A micro servo that pans a distance sensor has to stand ahead of and above a rover's deck, so that the turning head leaves the deck free. With the deck's top and its two M3 screw holes, 12 mm apart and 7.5 mm behind the front edge, as datum, the servo's middle lies 33.3 mm ahead and the top of its ears 20.3 mm up; the case measures 22.8 x 12.2 mm, lies crosswise, rises 1.5 mm above the ears and has M2 ear holes 27.8 mm apart. When the rover pushes against a wall the sensor takes 9 N rearward, 46 mm above the deck; 1,000 a year are wanted, without special tooling.

The servo seat and the deck are parallel planes at different heights, which a Z with two bends joins. I laser-cut it from 1 mm DC01 steel and powder coat it.

The shelf is 34 mm wide. Its 23.4 x 12.8 mm window lets the case top through, and the ears bolt up against its underside. The web rises at 50° and meets the shelf just behind the window, so it is folded on a narrow die. The foot is 21.5 mm wide, and the web widens to the shelf above it.

The wall push is the hard case. At the foot screws 14.7 mm of width is left, which gives 9 x 45.8/(14.7/6) = 168 MPa. Beside the ear screws only 5.8 mm is left, and the stress reaches 237 MPa if the servo's ears do not help. DC01 yields somewhere between 140 and 280 MPa, so a steady push has to be tested and a hard knock will bend the part.

The part in CadQuery (millimetres):

```python
"""Servo bracket.

z = 0 is the floor under the rover, which looks toward -y. The deck's top is at z = 109.5 and its two M3 holes at y = -81; x = 0 is midway between them.
"""

import math
import cadquery as cq

SHEET = 1
BEND_R = 1  # inside radius of every bend
M3_HOLE, M2_HOLE = 3.4, 2.4  # ISO 273 medium; they still clear under the coat
BODY_TOP = 78.5
POST_L = 30
DECK_TOP = BODY_TOP + POST_L + SHEET
FRONT_SLOT_Y = -81
PAN_Y = -114.3
SHELF_TOP, SHELF_W, SHELF_FRONT = 130.8, 34, -123
FOOT_W, FOOT_END, FOOT_HEEL, FOOT_PITCH = 21.5, -75.5, -88.5, 12
WEB_SLOPE, WEB_KNEE, WEB_SHOULDER = 50, 14.5, 25
SERVO_CUTOUT = (23.4, 12.8)
EAR_PITCH = 27.8


def sin(angle):
    return math.sin(math.radians(angle))


def cos(angle):
    return math.cos(math.radians(angle))


def tan(angle):
    return math.tan(math.radians(angle))


def edges_at(*points):
    """Selects the edges across the sheet through these (y, z) points."""
    first, second = [cq.selectors.NearestToPointSelector((0, y, z)) for y, z in points]
    return first + second


foot, shelf = DECK_TOP + SHEET / 2, SHELF_TOP - SHEET / 2
knee = FOOT_HEEL - (shelf - foot) / tan(WEB_SLOPE)
web = cq.Plane(origin=(0, FOOT_HEEL, foot), xDir=(-1, 0, 0), normal=(0, sin(WEB_SLOPE), cos(WEB_SLOPE)))

# corners of the folded sheet, above and below its middle line
half = SHEET / 2
shift = half * tan(WEB_SLOPE / 2)
heel_top, heel_bottom = (FOOT_HEEL + shift, foot + half), (FOOT_HEEL - shift, foot - half)
knee_top, knee_bottom = (knee + shift, shelf + half), (knee - shift, shelf - half)

bracket = (
    cq.Workplane("YZ")
    .polyline([
        (FOOT_END, foot - half),
        (FOOT_END, foot + half),
        heel_top,
        knee_top,
        (SHELF_FRONT, shelf + half),
        (SHELF_FRONT, shelf - half),
        knee_bottom,
        heel_bottom,
    ])
    .close()
    .extrude(SHELF_W / 2, both=True)
    .edges(edges_at(heel_top, knee_bottom))
    .fillet(BEND_R)
    .edges(edges_at(heel_bottom, knee_top))
    .fillet(BEND_R + SHEET)
)

sides = (
    cq.Workplane(web)
    .polyline([
        (FOOT_W / 2, -FOOT_W),
        (SHELF_W / 2, -FOOT_W),
        (SHELF_W / 2, WEB_SHOULDER),
        (FOOT_W / 2, WEB_KNEE),
    ])
    .close()
    .extrude(SHELF_W, both=True)
    .mirror("YZ", union=True)
)
bracket = bracket.cut(sides).edges("|Z").fillet(SHEET)

holes = (
    cq.Workplane("XY", origin=(0, 0, SHELF_TOP))
    .pushPoints([(0, PAN_Y)])
    .rect(*SERVO_CUTOUT)  # window and ear holes of a micro servo
    .pushPoints([(-EAR_PITCH / 2, PAN_Y), (EAR_PITCH / 2, PAN_Y)])
    .circle(M2_HOLE / 2)
    .pushPoints([(-FOOT_PITCH / 2, FRONT_SLOT_Y), (FOOT_PITCH / 2, FRONT_SLOT_Y)])
    .circle(M3_HOLE / 2)
    .extrude(DECK_TOP - SHELF_TOP)
)

result = bracket.cut(holes)
```
